- A mower's deck hangs on four levers. At each, this part lets the lever turn while the bolt through the joint stays tight.
- Datum: the outer face of the deck's lug. An M10 bolt comes through the lug, and a lock nut closes the joint on the far side.
- The lever is 6 mm thick, powder-coated, with a 14.4 mm hole. It starts about 1 mm from the lug.
- The lever swings 33 degrees, only when the cutting height changes.
- Load: up to 730 N across the joint, and 70 N along it when the mower works across a bank.
- Dust and wet grass; no lubrication planned.
- 3,200 a year.

The nut must clamp on something that is longer than the lever is thick. The bush's shank is therefore 7.5 mm long, which leaves the 6 mm lever 1.5 mm of end play, less its powder.

The shank is 14 mm across, 0.4 mm under the hole. The pressure is 730/(14 × 6) = 8.7 MPa, low enough for slow, rare movement on plain zinc-plated steel.

A flange of 22 × 2 mm keeps the lever on and takes the side thrust. It overlaps the hole by 3.8 mm all round.

The bore is 10.2 mm, close on the bolt. After its 0.3 mm chamfer the shank's end is a ring of 59 mm², so at 200 MPa it takes 12 kN. The nut is tightened moderately, and its insert does the locking.

Shank, flange and bore are all round, so it is turned from free-cutting bar.

The model, in build123d:

```python
"""Hanger bush.

The origin is under the flange, and z points away from the lug; the shank's end, at z = -7.5, sits on the lug's outer face.
"""

from build123d import *

EDGE = 0.3
BUSH_FLANGE = 2
BUSH_FLANGE_D = 22
HANGER_BUSH_D = 14
HANGER_BORE = 10.2
HANGER_BUSH_L = 7.5
LOW = (Align.CENTER, Align.CENTER, Align.MIN)
HIGH = (Align.CENTER, Align.CENTER, Align.MAX)

with BuildPart() as bush:
    Cylinder(HANGER_BUSH_D / 2, HANGER_BUSH_L, align=HIGH)
    Cylinder(BUSH_FLANGE_D / 2, BUSH_FLANGE, align=LOW)
    Hole(HANGER_BORE / 2)
    ends = bush.edges().filter_by(GeomType.CIRCLE).group_by(Axis.Z)
    chamfer([end.sort_by(SortBy.RADIUS)[-1] for end in (ends[0], ends[-1])], EDGE)

result = bush.part
```
